- Holds a drone's propeller on its stud; it must come off by hand tool for service.
- Datum: the top face of the propeller's central boss, z = 0. The boss is 11 mm across.
- A 7.8 mm hole leads down from there to a floor at z = −10.5.
- The stud stands in that hole: M5 × 0.8, threaded from the floor up to z = −4, where it ends.
- Thrust of 32 N pulls the propeller upward against this part. Drive torque takes another path.
- Half of the rotors turn each way, on the same right-hand thread.
- A key can reach it only from above.
- Fresh water and air; 20 a year.

The stud ends 4 mm below the boss, so a plain nut on top would find no thread. This one is a sleeve that reaches down into the hole.

The sleeve is 7.6 mm across, with 0.2 mm of play in the hole and 1.3 mm of wall round the M5 thread. It ends at z = −10, 0.5 mm above the floor, so the head always clamps first. About 6 mm of thread engages.

The head is 9.5 mm across and 2 mm high. On the ring outside the 7.8 mm hole, 32 N presses with only 1.4 MPa. A 4 mm hexagon socket, 4 mm deep, takes the key from above. A 4.2 mm bore, right for tapping M5, would take 1.3 mm out of the middle of each 2.3 mm flat if it ran on up through the socket, and the key might round off what is left. So from z = −2.5 upward the bore is 4.05 mm, which takes only 0.6 mm of each flat; the 4.2 mm drill and the tap go in from below and stop short of the socket.

I turn it from 7075 for thread strength and broach the socket. Medium threadlocker keeps it tight on rotors of either direction, and a key still undoes it.

The part in FreeCAD (millimetres):

```python
"""Propeller nut. The brief's z = 0, the boss's top face, lies at NUT_SEAT_Z = 70.5 here."""

import math

import FreeCAD as App
import Part
from FreeCAD import Vector

STUD_D = 5
BLADE_ROOT_T = 5.2
HUB_GAP = BLADE_ROOT_T + 0.3
HUB_Z = 57
HUB_T = 2
HUB_TOP_Z = HUB_Z + HUB_T + HUB_GAP
HUB_BOSS_H = 4
NUT_D, NUT_HEAD_D, NUT_HEAD_H, NUT_FOOT_Z, NUT_KEY = 7.6, 9.5, 2, 60.5, 4
NUT_SEAT_Z = HUB_TOP_Z + HUB_T + HUB_BOSS_H


def half_section(*points):
    """The (radius, height) outline of a round piece."""
    corners = [Vector(r, 0, z) for r, z in points]
    return Part.Face(Part.makePolygon(corners + corners[:1]))


NUT_TOP_Z, NUT_SOCKET = NUT_SEAT_Z + NUT_HEAD_H, 4
PROPELLER_NUT = [(NUT_D / 2 - 0.3, NUT_FOOT_Z), (NUT_D / 2, NUT_FOOT_Z + 0.3), (NUT_D / 2, NUT_SEAT_Z), (NUT_HEAD_D / 2, NUT_SEAT_Z), (NUT_HEAD_D / 2, NUT_TOP_Z - 0.8), (NUT_HEAD_D / 2 - 0.8, NUT_TOP_Z)]
NUT_THREAD_L = 7.5
NUT_BORE_D = 4.05  # above the thread; a tapping drill's 4.2 would cut away over half of each of the socket's flats

section = half_section((STUD_D / 2, NUT_FOOT_Z), *PROPELLER_NUT, (NUT_BORE_D / 2, NUT_TOP_Z), (NUT_BORE_D / 2, NUT_FOOT_Z + NUT_THREAD_L), (STUD_D / 2, NUT_FOOT_Z + NUT_THREAD_L))
nut = section.revolve(Vector(0, 0, 0), Vector(0, 0, 1), 360)

corner_r = NUT_KEY / 2 / math.cos(math.pi / 6)
hexagon = [Vector(corner_r * math.cos(i * math.pi / 3), corner_r * math.sin(i * math.pi / 3), NUT_TOP_Z) for i in range(6)]
socket = Part.Face(Part.makePolygon(hexagon + hexagon[:1])).extrude(Vector(0, 0, -NUT_SOCKET))

result = nut.cut(socket)
Part.show(result)
```
